Job: clamp a quadcopter's four arms from above, carry its circuit boards and draw off their heat.

Datum is the frame's centre, x forward, y left, in mm. The arms lie flat against the underside. M3 screws arrive from below at (±17.2, ±9.2) and (±22.5, 0) and must find their threads here, since no spanner reaches the top. The boards need M3 posts at (±15.25, ±15.25), partly above the arms. Standoffs, 5 across flats, stand at (±26, ±18) on M3 screws from below. Dowels of 3 mm come up at (0, ±9.5).

Two heat pads, 23 × 11, press on top at (0, ±12) and bring 9 W. Screw heads 4.7 across at (±9, ±23.8), one level lower, must be reached from above. Housing walls stand 23.7 to each side. At full thrust each arm pushes up on the plate's edge with about 70 N. Make 200 a year.

Threads are needed in a thin plate, so I use clinch hardware. Six 4.2 mm holes take M3 clinch nuts, and four 3 mm holes take studs with flush heads, because the arms pass underneath. 6061-T6 aluminium is soft enough for both to bite, and it conducts the boards' 9 W to the arms.

The plate is 2 mm thick, routed and anodised. Ears reach 4.5 mm past the standoffs' centres and bear on the arms there. Between them the sides draw in to 18 mm from the centre line. That still covers the heat pads, which end at 17.5 mm, and leaves the lower screw heads open to a driver.

Beside the studs the edge lies 21 mm from the centre line and so 5.75 mm from the studs' centres, where an M3 flush-head stud wants 5.6 mm. An edge at 20 mm would leave 4.75 mm; pressed in there, a stud can bulge the edge and hold less firmly. At 21 mm this stretch of edge still passes the lower screw heads by 1.8 mm.

Dowel holes of 3.1 mm let the plate drop on. The centre has a 10 mm hole.

The part in OpenSCAD (millimetres):

```openscad
// Upper plate.

$fn = 96;

ROOT_X = 8;  // the arms' axes run at 45 degrees from (+-ROOT_X, 0): a slightly stretched X
ROOT_SCREW_AT = 13;
UPPER_T = 2;
PLATE_EAR = 4.5;
PLATE_NOSE = 28;
PLATE_WAIST = 18;
PLATE_BLEND = 3;
STACK = 30.5;  // standard flight stack pattern, 30.5 x 30.5, M3
POST_X = 26;
POST_Y = 18;
KEY_BORE = 10;
KEY_SCREW_X = 22.5;
KEY_PIN_Y = 9.5;
PIN_D = 3;
PIN_PLAY = 0.1;
M3_CLEAR = 3.2;
PRESS_NUT_HOLE = 4.2;
STUD_D = 3;
CORNERS = [[1, 1], [1, -1], [-1, -1], [-1, 1]];  // front left, front right, rear right, rear left
STACK_HOLES = [for (s = CORNERS) s * STACK / 2];
ROOT_HOLES = [for (s = CORNERS) [s.x * (ROOT_X + ROOT_SCREW_AT / sqrt(2)), s.y * ROOT_SCREW_AT / sqrt(2)]];
POSTS = [for (s = CORNERS) [s.x * POST_X, s.y * POST_Y]];
KEY_SCREWS = [[KEY_SCREW_X, 0], [-KEY_SCREW_X, 0]];
KEY_PINS = [[0, KEY_PIN_Y], [0, -KEY_PIN_Y]];
eps = 0.01;

function reversed(points) = [for (i = [len(points) - 1 : -1 : 0]) points[i]];

// A closed outline from its left half, which runs from front to rear.
function both_sides(half) = concat(half, [for (p = reversed(half)) [p.x, -p.y]]);

// A closed outline from its front left quarter, which runs from the front to the side.
function four_quarters(quarter) = both_sides(concat(quarter, [for (p = reversed(quarter)) [-p.x, p.y]]));

// Rounds every corner of an outline, outer and inner.
module blend(r) {
    offset(r = -r) offset(delta = r)
        offset(r = r) offset(delta = -r)
            children();
}

// Outline of a clamp plate: an ear round each standoff, and between them the given side.
module clamp_outline(side) {
    ear = PLATE_EAR * tan(22.5);
    blend(PLATE_BLEND)
        polygon(four_quarters(concat([
            [PLATE_NOSE, POST_Y - 7],
            [POST_X + PLATE_EAR, POST_Y - PLATE_EAR],
            [POST_X + PLATE_EAR, POST_Y + ear],
            [POST_X + ear, POST_Y + PLATE_EAR],
            [POST_X - ear, POST_Y + PLATE_EAR]
        ], side)));
}

module holes(places, d) {
    for (p = places)
        translate([p.x, p.y, -eps])
            cylinder(d = d, h = UPPER_T + 2 * eps);
}

difference() {
    // beside the studs the edge lies 5.75 from their centres; flush heads want 5.6
    linear_extrude(UPPER_T)
        clamp_outline([[STACK / 2 + 4, POST_Y + 3], [STACK / 2 - 3, POST_Y + 3], [STACK / 2 - 7, PLATE_WAIST]]);
    holes(concat(ROOT_HOLES, KEY_SCREWS), PRESS_NUT_HOLE);
    holes(STACK_HOLES, STUD_D);
    holes(POSTS, M3_CLEAR);
    holes(KEY_PINS, PIN_D + PIN_PLAY);
    holes([[0, 0]], KEY_BORE);
}
```
